A tracked carrier's idler sits on a slide outside the 2.66 mm side wall, clamped by two M12 bolts that pass through the wall into a loose steel bar, 112 x 25.4 mm, on the inside. This part backs up the wall under that bar. Take as datum the corner where the front post's rear face meets the lower rail's top. At mid-travel the bolts stand 55.7 and 135.7 mm behind it and 55 mm above, in the middle of the bar's height, and they move 25 mm each way as the track is tensioned. Track load can pull a bolt outward with 2.9 kN and press it up or down with 3.1 kN. Mud and water are normal. 100 a year.

The bar must rest fully on the pad wherever the slide stands. It reaches 16 mm past each bolt, so with 25 mm of travel it sweeps from 15 to 177 mm behind the post. A pad of 186 x 80 mm covers that and also meets post and rail, where it is welded as well as to the wall.

Two slots, 62.2 x 12.6 mm, guide the bolts. Their ends stop the slide after 50 mm of travel, and 17.8 mm of steel remains between them. In 6.35 mm S235 a sideways load of 3.1 kN presses on a slot's edge with 3,100 / (12 × 6.35) = 41 MPa, even with no help from the wall. The part is flat and all its features go right through, so the laser cuts it in one go.

CAD program (build123d, mm):

```python
"""Tension pad. The origin is the middle of its lower edge, on the rail's top and 93 mm behind the post; X points to the rear, Y up.

IDLER_X, IDLER_Z, PAD_X and DECK_Z are places in the whole machine, from its middle and from the ground.
"""

from functools import cache
from build123d import *

HULL_L = 1450
HULL_BOTTOM = 86
SKIN_T = 1.9
TUBE = 25.4
CROSS = 38.1
FRAME_L = HULL_L - 2 * SKIN_T
FLOOR_Z = HULL_BOTTOM + SKIN_T
DECK_Z = FLOOR_Z + CROSS
PAD_T = 6.35
PAD_L = 186
PAD_H = 80
IDLER_X = -723
IDLER_Z = 143
CLAMP_X, CLAMP_UP = (66, 146), 38  # a socket reaches the front bolt through a window of the idler, and the rear one over the road wheel
TENSION_OUT, TENSION_IN = 10, 40
PAD_X = -(FRAME_L / 2 - TUBE) + PAD_L / 2


def clamp_slots():
    """Middles of the two slots in which the idler slide's bolts travel."""
    return [(IDLER_X + x + (TENSION_IN - TENSION_OUT) / 2, IDLER_Z + CLAMP_UP) for x in CLAMP_X]


def clamp_slot():
    with BuildSketch() as slot:
        SlotOverall(TENSION_IN + TENSION_OUT + 12.2, 12.6)
    return slot.sketch


@cache
def make_tension_pad():
    with BuildPart() as p:
        with BuildSketch():
            with Locations((0, PAD_H / 2)):
                RectangleRounded(PAD_L, PAD_H, 3)
            with Locations(*[(x - PAD_X, z - DECK_Z) for x, z in clamp_slots()]):
                add(clamp_slot(), mode=Mode.SUBTRACT)
        extrude(amount=PAD_T)
    return p.part


result = make_tension_pad()
```
